- Removable lid of an oil separator under air pressure. It comes off whenever the filter element is changed.
- Datum: centre of the vessel flange's top face.
- Flange: 360 mm across, with eight M16 threads on a 320 mm circle, the first at 22.5°. Its face is flat from 191 mm diameter outward.
- Filter element: its 190 mm rim lies flush in the flange and has to be held down.
- Fittings that screw in from above: G1 for the outlet valve at x 22, y 0, with a stud 18 mm long; G1/4 for an oil return tube at (-48, 0), a pressure sensor at (-32, -42) and a control air tube at (-32, 42).
- The oil return tube passes down into the element.
- Pressure 17.6 bar at the safety valve's setting, 85 °C, oil inside.
- Build rate: 200 a year.

This lid is a flat disc, 360 mm across and 20 mm thick. Its flat underside also holds down the element's rim, so the element needs no screws.

An O-ring lies in a groove of 232 mm outside diameter, between that rim and the bolts. Pressure lifts the lid with 1.76 x π/4 x 232² = 74 kN. Each of eight M16 bolts carries 9.3 kN, or 59 MPa.

The weakest line runs through the G1 port and the G1/4 port beside it, where 314 mm of width is left. Half the load bends it on a lever of 55 mm: 37,200 x 55 x 6 / (314 x 20²) = 98 MPa. That leaves a margin for the peaks beside the holes, as P355 of this thickness yields at 345.

The 20 mm also take the full 18 mm of the G1 stud, so the ports are tapped straight into the plate and no sockets are welded on.

The blank is laser-cut from plate, then turned, drilled and tapped. Zinc protects it, since paint would chip under the spanner.

The model, in OpenSCAD:

```openscad
// Separator lid.

$fn = 360;
eps = 0.01;

GROOVE_W = 1.4;  // for O-rings, in cords
GROOVE_DEPTH = 0.75;
SEP_FLANGE_D = 360;
SEP_FLANGE_T = 20;
SEP_PCD = 320;
SEP_RING_BORE = 222;
SEP_RING_CORD = 5;
G4_D = 13.16;  // ISO 228
G1_D = 33.25;
CLEAR_16 = 17.5;

LID_OUTLET = [22, 0];
LID_SCAVENGE = [-48, 0];
LID_SENSOR = [-32, -42];
LID_CONTROL = [-32, 42];

// A shaft, chamfered at both ends.
module shaft(d, length, lead = 1) {
    r = d / 2;
    rotate_extrude()
        polygon([
            [0, 0], [r - lead, 0], [r, lead],
            [r, length - lead], [r - lead, length], [0, length]
        ]);
}

// A hole through the lid.
module drilled(d) {
    translate([0, 0, -eps])
        cylinder(d = d, h = SEP_FLANGE_T + 2 * eps);
}

// A face groove; the pressure within pushes the O-ring against its outer wall.
module face_groove(bore, cord) {
    outside = bore / 2 + cord;
    translate([0, 0, -eps])
        linear_extrude(GROOVE_DEPTH * cord + eps)
            difference() {
                circle(r = outside);
                circle(r = outside - GROOVE_W * cord);
            }
}

difference() {
    shaft(SEP_FLANGE_D, SEP_FLANGE_T);

    face_groove(SEP_RING_BORE, SEP_RING_CORD);

    for (k = [0 : 7])
        rotate([0, 0, 22.5 + 360 * k / 8])
            translate([SEP_PCD / 2, 0, 0])
                drilled(CLEAR_16);

    translate(LID_OUTLET)
        drilled(G1_D);

    for (place = [LID_SCAVENGE, LID_SENSOR, LID_CONTROL])
        translate(place)
            drilled(G4_D);
}
```
